- Purpose: a cross member that backs up a joint pad in the welded steel top frame of a motion platform.
- It spans two parallel rails, 40 mm high, whose facing sides are 324 mm apart. All tops are flush.
- Measured from mid-span, two legs push through the pad at ±60 mm, from joints 113 mm below the frame's top face. At worst each gives 9.3 kN up and 5.4 kN towards mid-span.
- The pad, 126 mm wide and 15 mm thick, lies against the underside, 40 mm below the frame's top face.
- Bolts through the pad need free space above it from 40 mm either side of the member's centre line outward.
- Need: 180 a year. Indoor use, coated after welding.

Each leg pushes up 102 mm from the nearer rail and also pushes inward from below; both bend the middle of the span the same way. Rung and pad are welded together and bend as one section. Its neutral line is 41 mm below the top face, so 72 mm above the joints, and the moment is 9.3 × 102 + 5.4 × 72 = 1,340 N m.

Flush tops and the pad below set the height at 40 mm. The bolts allow up to 80 mm of width. Hollow section of 60 × 40 mm with a 3 mm wall, together with the pad, has a modulus of about 12,000 mm³ at the top face, so the stress is 112 MPa at the legs' peak, against 235 MPa yield for S235. It also leaves 10 mm on each side towards the bolts' space.

The rails are parallel, so both ends are sawn square at 324 mm and butt against flat walls. There are no holes: the pad is welded along the rung's lower edges, and sawing is the only work before that.

CAD program (CadQuery, mm):

```python
"""Inner rung, along X from one end; mid-span is at x = 162, and the frame's top face at z = 20."""

import cadquery as cq

RAIL_TUBE = (60, 40, 3)
RAIL_AT = 192
RAIL_IN = RAIL_AT - RAIL_TUBE[0] / 2


def corner_radius(section):
    return 1.5 * section[2]


width, height, t = RAIL_TUBE
length = 2 * RAIL_IN

bore = (
    cq.Workplane("YZ")
    .rect(width - 2 * t, height - 2 * t)
    .extrude(length)
    .edges("|X")
    .fillet(corner_radius(RAIL_TUBE) - t)
)
piece = (
    cq.Workplane("YZ")
    .rect(width, height)
    .extrude(length)
    .edges("|X")
    .fillet(corner_radius(RAIL_TUBE))
    .cut(bore)
)

result = piece
```
